A mobile X-ray unit of 324 kg stands on two driven wheels. This upright part joins one wheel's hub to the chassis floor. Measure x forward from the wheel axle and z up from the ground.

1. The steel floor's top is at z = 80 and ends at x = -208 and 458. The part is welded to it.
2. Two cross plates, 8 thick and up to z = 150, butt against its inner face at x = 74 and 290.
3. A castor's carrier plate lies on it at z = 150, from x = 338 forward.
4. The hub has a 90 mm pilot at x = 0, z = 205, a 130 mm flange on the inner face, and four M8 threads on a 110 circle, at 45 degrees.
5. A sheet frame is screwed to the outer face with M5, up to z = 300.
6. The wheel's middle runs 38 outside the part's mid-plane. It brings up to 1,600 N and 100 N m of drive torque.
7. Needed: 300 a year.

The wheel's offset bends the plate with 1,600 x 0.038 = 61 N m. In 8 mm S235, even if only a strip as wide as the 110 bolt circle worked, the stress would be 61,000 / (110 x 8² / 6) = 52 MPa. So a flat plate without ribs will do, and it welds to the steel floor.

It is laser-cut. The hub's seat is then bored to 90.04, because the pilot and not the screws must place the axle. Four 9 mm holes pass the M8 screws; the drive torque loads each with 100 / 0.055 / 4 = 455 N.

The plate rises to z = 330 around the hub, which leaves room for the frame's highest thread at z = 300. Toward the front it falls to z = 150 and runs level to x = 450, as a ledge under the castor's carrier. Eight M5 threads for the frame are spread round the hub and along the plate.

CAD program (FreeCAD, mm):

```python
"""Chassis cheek, drawn lying flat: x is the brief's x, y is the brief's z, and the thickness runs along z."""

import math
import FreeCAD as App
import Part
from FreeCAD import Vector

WHEEL_R = 205
FLOOR_Z = 68
FLOOR_T = 12
PLATE_T = 8
FLOOR_TOP = FLOOR_Z + FLOOR_T
CASTOR_Z = 150
FRAME_SCREWS = [(-150, 205), (-110, 110), (-76, 281), (0, 129), (76, 205), (90, 300), (245, 110), (245, 215)]
HUB_PCD = 110
HUB_SEAT_D = 90
CLEAR = {3: 3.4, 4: 4.5, 5: 5.5, 6: 6.6, 8: 9, 10: 11, 12: 13.5}


def bend(before, here, after, r):
    """Start, middle and end of the arc that rounds a corner."""
    a, b = (before - here).normalize(), (after - here).normalize()
    half = a.getAngle(b) / 2
    reach = r / math.tan(half)
    return here + a * reach, here + (a + b).normalize() * (r * (1 / math.sin(half) - 1)), here + b * reach


def chain(arcs):
    """Arcs and the straights between them."""
    edges = []
    for (p, m, q), (n, _, _) in zip(arcs, arcs[1:]):
        if (p - q).Length > 1e-6:
            edges.append(Part.Arc(p, m, q).toShape())
        if (q - n).Length > 1e-6:
            edges.append(Part.LineSegment(q, n).toShape())
    return Part.Wire(edges)


def outline(corners):
    """A face through corners (u, v) or (u, v, radius)."""
    points, arcs = [Vector(c[0], c[1], 0) for c in corners], []
    for k, c in enumerate(corners):
        before, here, after = points[k - 1], points[k], points[(k + 1) % len(points)]
        arcs.append(bend(before, here, after, c[2] if len(c) > 2 else 0))
    return Part.Face(chain(arcs + arcs[:1]))


def circle(pcd, count, first=0):
    angles = [math.radians(first + 360 * k / count) for k in range(count)]
    return [(pcd / 2 * math.cos(a), pcd / 2 * math.sin(a)) for a in angles]


def drill(places, d):
    """Holes through the plate at each place."""
    return [Part.makeCylinder(d / 2, PLATE_T + 2, Vector(x, y, -1)) for x, y in places]


def make_chassis_cheek():
    cheek = outline([(-200, FLOOR_TOP), (-200, 290, 20), (-110, 330, 40), (130, 330, 40), (300, 240, 40), (330, CASTOR_Z), (450, CASTOR_Z), (450, FLOOR_TOP)]).extrude(Vector(0, 0, PLATE_T))
    holes = drill([(0, WHEEL_R)], HUB_SEAT_D + 0.04)
    holes += drill([(x, WHEEL_R + z) for x, z in circle(HUB_PCD, 4, 45)], CLEAR[8])
    holes += drill(FRAME_SCREWS, 5)
    return cheek.cut(Part.makeCompound(holes))


result = make_chassis_cheek()
Part.show(result)
```
